Each supporting leg of a demolition machine ends in a pivot for its foot, and this part is the housing of that pivot: it joins the leg's two 10 mm side plates, whose outer faces are 144 mm apart and whose ends are rounded at 36 mm about the pivot. A flanged plain bush, 38 mm outside, 30 mm long and with a 48 mm flange, goes into each end for a 30 mm pin that is greased at mid-length. The foot can be pressed down with 12 kN and turns slowly through about 45 degrees, in mud and grit; 240 housings a year.

A single tube through both plates keeps the two bushes in line and ties the leg's sides together. It is turned from heavy S355 tube, which welds well to the plates, and is 144 mm long so that its ends are flush with their outer faces.

The outside diameter is 56 mm. That leaves 8 mm of side plate round it and a 9 mm wall outside the bushes. The end faces are wide enough to back the 48 mm flanges fully.

The 38 mm bore runs straight through. It is line bored after welding, since weld heat would pull two finished seats out of line. Between the bushes it leaves an 84 mm chamber round the pin, which holds grease. The load is light: 12,000 N on two bushes of 30 × 30 mm is 6.7 MPa. Small chamfers lead the bushes in.

CAD program (build123d, mm):

```python
"""Leg boss."""

from build123d import *

PIN, MAIN_PIN = 30, 40
BUSH_WALL = 4
BOSS_D = {PIN: 56, MAIN_PIN: 68}
LEG_W = 144


def turned(*profile):
    """A half section (r, z) for revolving about z."""
    return Plane.XZ * Face(Wire.make_polygon([Vector(r, z) for r, z in profile]))


d = PIN
length = LEG_W

r, out, end = d / 2 + BUSH_WALL, BOSS_D[d] / 2, length / 2
with BuildPart() as tube:
    revolve(turned((r + 0.5, -end), (out - 1, -end), (out, 1 - end), (out, end - 1), (out - 1, end), (r + 0.5, end), (r, end - 0.5), (r, 0.5 - end)), Axis.Z)

result = tube.part
```
